Two axes of a robot's wrist cross at right angles in this body; take their crossing as zero. The tilting reducer's output bolts on 52 mm to one side: 150 mm pilot, 12 M10 on a 110 mm circle, and a 16 mm dowel standing out at a radius of 34 mm. It gives up to 3,060 N m. The tool's reducer sits on top, its flange at 226 mm: 130 mm pilot, 12 M6 on 145 mm. A 130 mm square motor bolts to the opposite side, 72 mm out and 45 mm down: 110 mm pilot, four M8 on 145 mm. It drives a vertical shaft through mitre gears 59 mm across. The shaft's upper bearing, 52 x 15 mm, starts at 160 mm; a cap with a 68 mm pilot and four M6 on 84 mm closes the underside at -114 mm. A clamp for the motor's leads and a clip for the tool's hose take an M6 each, and a gauge sets each axis to its zero by a 6 mm hole. Keep it light and grease-tight. 300 a year.

Four machined faces have to meet round one gear room, which a single casting does with the fewest joints to seal. It is aluminium A356, sand cast round one core, hardened to T6 and bored from four sides.

A block round the mitre gears carries the motor and the lower cap. A barrel leads to the tilting reducer, and a flared neck to the tool's reducer. The 68 mm bore from below lets the shaft go in with its gear fitted and leaves 4.6 mm round the teeth.

Twelve M10 in aluminium, at 28 kN each, hold 12 × 28 × 0.15 × 0.055 = 2.8 kN m by friction. The peak is 3.06, so the dowel takes the rest. It stands in a radial slot: its flanks carry torque, while the pilot alone centres the body.

A circlip keeps the upper bearing in its seat. An O-ring groove surrounds the motor's pilot, and threaded plugs let grease in and out.

The part in build123d (millimetres):

```python
"""Wrist body."""

import math
from collections import namedtuple
from functools import cache
from build123d import *

FLANGE_DISTANCE = 290
DRAFT, STOCK, LEAD_IN = 1.5, 3, 1
PITCH = {3: 0.5, 4: 0.7, 5: 0.8, 6: 1.0, 8: 1.25, 10: 1.5, 12: 1.75, 16: 2.0, 20: 2.5}
PLUG = 10
ZERO_PIN = 6  # for the gauge that sets an axis to its zero
Dowel = namedtuple("Dowel", "d length")  # ISO 2338
Circlip = namedtuple("Circlip", "bore thick groove width")  # DIN 472
Key = namedtuple("Key", "width height length")  # DIN 6885
Motor = namedtuple("Motor", "name torque peak kg frame flange body cap cap_d pilot circle screw shaft shaft_length key end_screw rotor_d rotor_length plug seal")
WRIST_MOTOR = Motor("AC servo motor 130 frame, 3 kW, 14.3 N m, peak 43 N m, 3000 rpm at most, with shaft seal, 24 V brake 22 N m, PTC thermistor and absolute encoder",
                    14.3, 43, 11, 130, 12, 160, 38, 70, 110, 145, 8, 22, 50, Key(6, 6, 18), 6, 74, 80, 28, 117)
PILOT_HEIGHT = 4
Reducer = namedtuple("Reducer", "size ratio rated kg flange body carrier length front back case_circle case_count case_screw out_circle out_count out_screw bore face_seal")
RV5 = Reducer("125N", 121, 1225, 13.9, 221, 186, 150, 80, 44, 66, 204, 8, 10, 110, 12, 10, 27, 130)
RV6 = Reducer("42N", 81, 410, 6.3, 159, 130, 110, 65, 25, 45, 145, 12, 6, 96, 16, 6, 22, 50)
RECESS = 6
CARRIER_DOWELS = {RV5: (Dowel(16, 32), 34), RV6: (Dowel(6, 20), 35)}  # and how far from the axis they stand
SEAL_CORD, FACE_GROOVE = 3, 2.4  # squeezed 20% in a face, 17% in a bore
Bearing = namedtuple("Bearing", "name bore outside width")
B6205 = Bearing("BEARING 6205", 25, 52, 15)
CHEEK_IN = 118
J5_FACE = CHEEK_IN - RV5.back
WRIST_NECK_R, WRIST_TOP, WRIST_BOTTOM, WRIST_BARREL_R = 88, 262, -114, 84
J6_MOTOR_SEAT, J6_MOTOR_DROP = -72, 45
J6_CIRCLIP = Circlip(52, 2, 55, 2.15)
TUNNEL_D = 68
TUNNEL_DEPTH = 52
J6_BEARING_AT = 160
CAP_CIRCLE = 84
FLANGE_THICK = 25
J6_FACE = FLANGE_DISTANCE - FLANGE_THICK + RECESS
Seat = namedtuple("Seat", "name floor d depth inner fit", defaults=(0, False))
Holes = namedtuple("Holes", "name face points d depth kind run", defaults=("through", 0))  # run: how deep a tapped hole's core runs on as a passage
Pocket = namedtuple("Pocket", "name floor length width radius depth")


def facing(way, x=0, y=0, z=0, spin=0):
    """The plane at (x, y, z) that looks along "+X" ... "-Z", turned by spin about its normal."""
    normal = Vector(*(int(way[0] + "1") * (axis == way[1]) for axis in "XYZ"))
    along = Vector(0, 1, 0) if way[1] == "X" else Vector(1, 0, 0)
    return Plane((x, y, z), along.rotate(Axis((0, 0, 0), normal), spin), normal)


def moved(plane, x=0, y=0, z=0, spin=0):
    return Plane(plane.location * Pos(x, y, z) * Rot(0, 0, spin))


def flipped(plane, z=0):
    return Plane(plane.offset(z).origin, plane.x_dir, -plane.z_dir)


def polar(radius, angle):
    return radius * math.cos(math.radians(angle)), radius * math.sin(math.radians(angle))


def ring(count, circle, start=0):
    return [polar(circle / 2, start + 360 * k / count) for k in range(count)]


def corners(length, width, x=0, y=0):
    return [(x + a * length / 2, y + b * width / 2) for a, b in ((1, 1), (-1, 1), (-1, -1), (1, -1))]


def rounded(points):
    """A polygon; a third number on a corner is its radius."""
    edges, turns = [], []
    for before, here, after in zip(points[-1:] + points, points, points[1:] + points[:1]):
        corner = Vector(*here[:2])
        come, go = (corner - Vector(*before[:2])).normalized(), (Vector(*after[:2]) - corner).normalized()
        back = here[2] * math.tan(math.radians(come.get_angle(go)) / 2) if len(here) > 2 else 0
        turns.append((corner - come * back, come, corner + go * back))
    for (start, come, end), (onward, _, _) in zip(turns, turns[1:] + turns[:1]):
        if (end - start).length > 1e-6:
            edges.append(Edge.make_tangent_arc(start, come, end))
        if (onward - end).length > 1e-6:
            edges.append(Edge.make_line(end, onward))
    return upward(Face(Wire(edges)))


def upward(face):
    return face if face.normal_at().Z > 0 else -face


def oblong(length, width, radius, x=0, y=0):
    return rounded([(*corner, radius) for corner in corners(length, width, x, y)])


def prism(sketch, at, height):
    return Solid.extrude(at * sketch, at.z_dir * height)


def slab(sketch, at, up, down=0, edge=0, edge_below=0):
    """A cast body, drafted both ways from the plane, with rounded edges."""
    with BuildPart(mode=Mode.PRIVATE) as body:
        if up:
            extrude(at * sketch, up, dir=at.z_dir, taper=DRAFT)
        if down:
            extrude(-(at * sketch), down, dir=-at.z_dir, taper=DRAFT)
        for radius, end in ((edge, -1), (edge_below, 0)):
            if radius:
                fillet(body.faces().filter_by(at).sort_by(Axis(at.origin, at.z_dir))[end].edges(), radius)
    return body.part.solid()


def turned(profile, at=Plane.XY):
    """The points (radius, height), revolved about the plane's normal."""
    return Solid.revolve(at.location * (Plane.XZ * rounded(profile)), 360, Axis(at.origin, at.z_dir))


def boss(d, height, at, edge=2, draft=DRAFT):
    """A drafted round boss, d across at its foot."""
    return turned([(0, 0), (d / 2, 0), (d / 2 - height * math.tan(math.radians(draft)), height, edge), (0, height)], at)


def blend(body, radius):
    """Rounds the edges where the last feature meets the rest."""
    fillet(body.edges(Select.NEW), radius)


def spots(holes):
    return [moved(holes.face, x, y) for x, y in holes.points]


def drill_depth(holes):
    return holes.run or holes.depth + {"tap": 3 * PITCH.get(holes.d, 0), "ream": 2}.get(holes.kind, 0)


def reaming_stock(d):
    return 0.2 if d <= 13 else 0.5


def cut_holes(groups):
    """Kinds: through, counterbore; tap, ream and ream in jig, which are blind; tap through and ream through."""
    for holes in groups:
        radius, over = holes.d / 2, 0 if holes.kind == "counterbore" else 0.5
        profile = [(0, over), (radius, over), (radius, -holes.depth), (0, -holes.depth)]
        if holes.kind in ("tap", "ream"):
            core = radius - (PITCH[holes.d] if holes.kind == "tap" else reaming_stock(holes.d)) / 2
            profile[3:] = [(core, -holes.depth), (core, -drill_depth(holes)), (0, -drill_depth(holes) - core * (0.6 if holes.run else 0.36))]
        add([turned(profile, at) for at in spots(holes)], mode=Mode.SUBTRACT)


def cut_seats(seats):
    """Machined faces and bores. Where a seat fits, fit is the height of its mouth, which takes a lead-in."""
    for seat in seats:
        radius, inner = seat.d / 2, seat.inner / 2
        wall = [(radius, seat.depth)]
        if seat.fit:
            wall = [(radius, seat.fit - LEAD_IN), (radius + LEAD_IN, seat.fit), (radius + LEAD_IN, max(seat.depth, seat.fit + 0.5))]
        add(turned([(inner, 0), (radius, 0), *wall, (inner, wall[-1][1])], seat.floor), mode=Mode.SUBTRACT)


def cut_pockets(pockets):
    for pocket in pockets:
        add(prism(oblong(pocket.length, pocket.width, pocket.radius), pocket.floor, pocket.depth), mode=Mode.SUBTRACT)


def dowel_slot(dowel, floor, depth):
    """A slot along x for a dowel, with 0.02 of play at each flank and 1 at each end."""
    width = dowel.d + 0.04
    return Pocket("slot of the second dowel", floor, dowel.d + 2, width, width / 2, depth)


def zero_hole(joint, face, depth=12, kind="ream in jig"):
    """Each axis has one in both its links. At its zero they lie in line, or side by side for a gauge with two pins."""
    return Holes(f"{joint} zero hole", face, [(0, 0)], ZERO_PIN, depth, kind)


def clip_tap(face):
    return Holes("hose clip screw", face, [(0, 0)], 6, 12, "tap")


def motor_holes(motor):
    return ring(4, motor.circle, 45)


def case_ring(rv):
    return ring(rv.case_count, rv.case_circle, 180 / rv.case_count)


def out_ring(rv):
    return ring(rv.out_count, rv.out_circle, 180 / rv.out_count)


def pilot_seat(name, motor, at, through):
    return Seat(name, at.offset(-through), motor.pilot, through, fit=through)


def seal_seat(name, bore, face):
    """The groove of an O-ring in a face."""
    return Seat(name, face.offset(-FACE_GROOVE), bore + 2 * SEAL_CORD + 1.2, FACE_GROOVE, bore - 1.2)


def motor_groove(motor, at):
    return seal_seat("groove of the motor's O-ring", motor.seal, at)


def carrier_dowel_hole(rv, face):
    dowel, radius = CARRIER_DOWELS[rv]
    return Holes("carrier dowel", face, [(radius, 0)], dowel.d, dowel.length / 2 + 1, "ream")


def carrier_dowel_slot(rv, face):
    """The dowel is pressed into the carrier. The pilot centres it, so this slot points at the axis, and only its flanks bear."""
    hole = carrier_dowel_hole(rv, face)
    return dowel_slot(CARRIER_DOWELS[rv][0], spots(hole)[0].offset(-hole.depth), hole.depth)._replace(name="slot of the carrier's dowel")


def circlip_seat(circlip, floor):
    return Seat("groove of the circlip", floor, circlip.groove, circlip.width)


def carrier_seat(name, rv, at, inner):
    return Seat(f"{name} carrier seat", at, rv.carrier, RECESS + 1, inner, RECESS)


OUT5 = facing("+Y", y=J5_FACE)
CASE6 = facing("-Z", z=J6_FACE)
MOTOR6 = facing("-Y", 0, J6_MOTOR_SEAT, -J6_MOTOR_DROP, 180)
WRIST_BLOCK, WRIST_BLOCK_TOP, WRIST_CORNER, WRIST_FACING, WRIST_STOCK = 70, 28, 16, (160, 170, 10), STOCK + 2
WRIST_UNDER = facing("-Z", z=WRIST_BOTTOM)
J6_CASE_AT = J6_FACE - RV6.back
WRIST_ABOVE = [Seat("top face", facing("+Z", z=WRIST_TOP), 2 * WRIST_NECK_R + 10, WRIST_STOCK + 1, 140),
               Seat("J6 case face", flipped(CASE6, RV6.back), RV6.flange + 2, WRIST_TOP - J6_CASE_AT, 110),
               Seat("J6 case pilot", flipped(CASE6, RV6.length + 2), RV6.body, RV6.length - RV6.back + 2, 40, RV6.length - RV6.back + 2),
               Seat("upper bearing seat", facing("+Z", z=J6_BEARING_AT), B6205.outside, J6_FACE - RV6.length - 2 - J6_BEARING_AT, 0, J6_FACE - RV6.length - 2 - J6_BEARING_AT)]
WRIST_BELOW = [Seat("pilot of the cap and room of the mitre gear", WRIST_UNDER.offset(-TUNNEL_DEPTH), TUNNEL_D, TUNNEL_DEPTH, 0, TUNNEL_DEPTH)]
WRIST_FAR = [Seat("face round the J5 carrier", OUT5.offset(RECESS), 2 * WRIST_BARREL_R + 10, WRIST_STOCK + 1), carrier_seat("J5", RV5, OUT5, 0)]
WRIST_NEAR = [pilot_seat("J6 motor pilot", WRIST_MOTOR, MOTOR6, PILOT_HEIGHT + 2)]
CASE6_TAPS = Holes("J6 case screws", flipped(CASE6, RV6.back), case_ring(RV6), RV6.case_screw, 13, "tap")
OUT5_TAPS = Holes("J5 carrier screws", OUT5, out_ring(RV5), RV5.out_screw, 19, "tap")
MOTOR6_TAPS = Holes("J6 motor screws", MOTOR6, motor_holes(WRIST_MOTOR), WRIST_MOTOR.screw, 16, "tap")
CAP_TAPS = Holes("cap screws", WRIST_UNDER, ring(4, CAP_CIRCLE, 45), 6, 11, "tap")
J6_PLUG = Holes("J6 grease inlet", facing("-X", -WRIST_BLOCK, -35, -J6_MOTOR_DROP), [(0, 0)], PLUG, WRIST_BLOCK - TUNNEL_D / 2, "tap through")
J6_CIRCLIP_SEAT = circlip_seat(J6_CIRCLIP, facing("+Z", z=J6_BEARING_AT + B6205.width))
J5_DOWEL_SLOT, J5_PASSAGE = carrier_dowel_slot(RV5, OUT5), Holes("J5 grease passage", OUT5, [(0, 0)], 8.5, 20)
J5_OUTLET = Holes("J5 grease outlet", facing("-X", -WRIST_BARREL_R, J5_FACE - 12), [(0, 0)], PLUG, 14, "tap", WRIST_BARREL_R - 2)
WRIST_CLAMP, WRIST_CLIP = facing("-Y", 0, J6_MOTOR_SEAT, 76, 180), facing("+X", WRIST_BLOCK + 2, -8, 112, 90)
WRIST_PAD = Pocket("pad of the leads' clamp", WRIST_CLAMP, 48, 48, 10, WRIST_STOCK + 1)
WRIST_DRILLED = [J6_PLUG, J5_OUTLET, clip_tap(WRIST_CLIP), zero_hole("J5", facing("+X", WRIST_BARREL_R, J5_FACE - 12)), zero_hole("J6", facing("+Y", 0, WRIST_NECK_R, J6_CASE_AT - 10))]


@cache
def wrist_skin():
    far, near, top, low = J5_FACE + RECESS + WRIST_STOCK, J6_MOTOR_SEAT - WRIST_STOCK, WRIST_TOP + WRIST_STOCK, WRIST_BOTTOM - WRIST_STOCK
    drafted = lambda y, z: slab(oblong(400, 600, 0, y - 200, z - 300), facing("+X"), 100, 100)
    with BuildPart() as skin:
        add(turned([(0, 0), (46, 0), (50, 100, 50), (WRIST_NECK_R, 172, 50), (WRIST_NECK_R, top + 1), (0, top + 1)]) & drafted(200, top))
        add(turned([(0, -58), (WRIST_BARREL_R - 8, -56, 16), (WRIST_BARREL_R, 0, 100), (WRIST_BARREL_R, far + 1), (0, far + 1)], facing("+Y")) & drafted(far, 300))
        block = slab(rounded([(near, low), (J5_FACE + 1, low), (J5_FACE + 1, WRIST_BLOCK_TOP), (near, WRIST_BLOCK_TOP)]), facing("+X"), WRIST_BLOCK, WRIST_BLOCK)
        add(block.fillet(WRIST_CORNER, [edge for edge in block.edges().filter_by(Axis.Y) if abs(edge.center().X) > 1]))
        blend(skin, 8)
        add(slab(oblong(-near, 26, 4, near / 2, WRIST_CLAMP.origin.Z), facing("+X"), 12, 12))
        add(boss(26, WRIST_CLIP.origin.X, WRIST_CLIP.offset(-WRIST_CLIP.origin.X)))
    return skin.part


@cache
def wrist_room():
    bore, pilot = TUNNEL_D / 2 - STOCK, WRIST_MOTOR.pilot / 2 - STOCK
    case, body, floor = RV6.flange / 2 - 2, RV6.body / 2 - STOCK, J6_FACE - RV6.length + 1
    with BuildPart() as room:
        add(turned([(0, WRIST_BOTTOM - 40), (bore, WRIST_BOTTOM - 40), (bore, -70, 10), (24, -56, 10), (24, 78, 40), (54, 146, 6), (B6205.outside / 2 - 4, 146), (B6205.outside / 2 - 4, floor),
                    (body, floor, 3), (body, J6_CASE_AT + STOCK), (case, J6_CASE_AT + STOCK, 3), (case, WRIST_TOP + 40), (0, WRIST_TOP + 42)]))
        add(turned([(0, 38), (pilot, 36), (pilot, -16, 8), (bore + 4, -24, 8), (bore + 4, J6_MOTOR_SEAT + 14, 6), (0, J6_MOTOR_SEAT + 14)], MOTOR6))
    return room.part


with BuildPart() as wrist:
    add(wrist_skin())
    add(wrist_room(), mode=Mode.SUBTRACT)
    for face in (WRIST_UNDER, MOTOR6):
        add(prism(oblong(*WRIST_FACING), face, WRIST_STOCK + 1), mode=Mode.SUBTRACT)
    cut_pockets([WRIST_PAD, J5_DOWEL_SLOT])
    cut_seats(WRIST_ABOVE + WRIST_BELOW + WRIST_FAR + WRIST_NEAR + [J6_CIRCLIP_SEAT, motor_groove(WRIST_MOTOR, MOTOR6)])
    cut_holes([CASE6_TAPS, OUT5_TAPS, J5_PASSAGE, MOTOR6_TAPS, clip_tap(WRIST_CLAMP), CAP_TAPS, *WRIST_DRILLED])

result = wrist.part
```
